At each elbow of a wafer robot's arm, hose and cable are joined as a ribbon, 2 mm thick and 3.5 mm high, that coils on edge like a clock spring. The coil needs an outer wall below the link's lid.

Datum: the elbow's axis, x along the link.

- The ribbon may spread to 25 mm radius. It leaves towards +x along the line y = -25.
- A disc of 48.6 mm turns inside, under the coil.
- The link has a rebate 2.1 mm deep under its lid. It is a circle of 26.8 mm radius, joined by straight sides at y = ±26.8 that end at x = 20.2 with 3.5 mm corners.
- The lid's underside is hollowed 2.3 mm deep over the coil, also to 25 mm radius, and along the ribbon's way out. This hollow takes the upper part of the ribbon and walls it in.
- The ribbon slides on the wall at every stroke and must not chafe.
- Two per robot, 300 a year.

The wall is a flat ring that drops into the rebate and is held by the lid, so it needs no screws. It is cut by laser from 2 mm 5052-H32 sheet, which lies 0.1 mm below the rebate's edge and lets the lid close.

Inside it has a 25 mm radius: the coil's limit, and 0.7 mm clear of the turning disc. Outside it follows the rebate with 0.2 mm of play. That leaves a web 1.6 mm wide, and the square shoulders at x = 20 stop the ring from turning with the ribbon.

A gate 2.3 mm wide along y = -25 lets the 2 mm ribbon out on a tangent, with no sharp turn. The one lip that the ribbon bends over is rounded to 0.4 mm. Tumbling smooths all the other edges, since a burr would cut into the hose in time.

CAD program (FreeCAD, mm):

```python
"""Coil rim."""

import FreeCAD as App
import Part
from FreeCAD import Vector
from math import sqrt

LINK_R = ((42.5, 35), (28, 28), (28, 28))
LINK_WALL = 3
CORNER_R = (5.5, 3.5, 3.5)
ARM_HOSE = 2
RIM_T = 2
RIM_WEB = 1.6
RIM_END = 20
RIM_GATE = ARM_HOSE + 0.3


def line(a, b):
    return Part.LineSegment(a, b).toShape()


def arc(a, b, c):
    return Part.Arc(a, b, c).toShape()


def rim_outline(k, play=0):
    """The coil rim's outside or, with its play, the rebate that it lies in."""
    r = LINK_R[k][0] - LINK_WALL + RIM_WEB + play
    end = RIM_END + play
    c = CORNER_R[k]
    y = sqrt(r**2 - end**2)  # where the flat end meets the circle
    m = c * (1 - sqrt(0.5))  # middle of a rounded corner, in from its sides
    return Part.Face(Part.Wire([
        arc(Vector(0, r, 0), Vector(-r, 0, 0), Vector(0, -r, 0)),
        line(Vector(0, -r, 0), Vector(end - c, -r, 0)),
        arc(Vector(end - c, -r, 0), Vector(end - m, m - r, 0), Vector(end, c - r, 0)),
        line(Vector(end, c - r, 0), Vector(end, -y, 0)),
        arc(Vector(end, -y, 0), Vector(r, 0, 0), Vector(end, y, 0)),
        line(Vector(end, y, 0), Vector(end, r - c, 0)),
        arc(Vector(end, r - c, 0), Vector(end - m, r - m, 0), Vector(end - c, r, 0)),
        line(Vector(end - c, r, 0), Vector(0, r, 0)),
    ]))


def make_coil_rim():
    """The coil's outer wall, open only at the gate, by which the ribbon leaves. It lies in the link's rebate under the lid, with its underside on z = 0."""
    inside = LINK_R[1][0] - LINK_WALL
    gate_y = RIM_GATE - inside

    # The wall's tip at the gate is rounded, tangent to the gate and the inside
    tip_r = 0.4
    tip_y = gate_y + tip_r
    tip = Vector(sqrt((inside + tip_r)**2 - tip_y**2), tip_y, 0)
    tip_gate = Vector(tip.x, gate_y, 0)
    tip_inside = tip * (inside / (inside + tip_r))
    to_middle = (tip_gate + tip_inside) * 0.5 - tip
    tip_middle = tip + to_middle * (tip_r / to_middle.Length)

    start = Vector(0, -inside, 0)
    opening = Part.Face(Part.Wire([
        line(start, Vector(inside, -inside, 0)),
        line(Vector(inside, -inside, 0), Vector(inside, gate_y, 0)),
        line(Vector(inside, gate_y, 0), tip_gate),
        arc(tip_gate, tip_middle, tip_inside),
        arc(tip_inside, Vector(0, inside, 0), start),
    ]))

    up = Vector(0, 0, RIM_T)
    return rim_outline(1).extrude(up).cut(opening.extrude(up))


result = make_coil_rim()
Part.show(result)
```
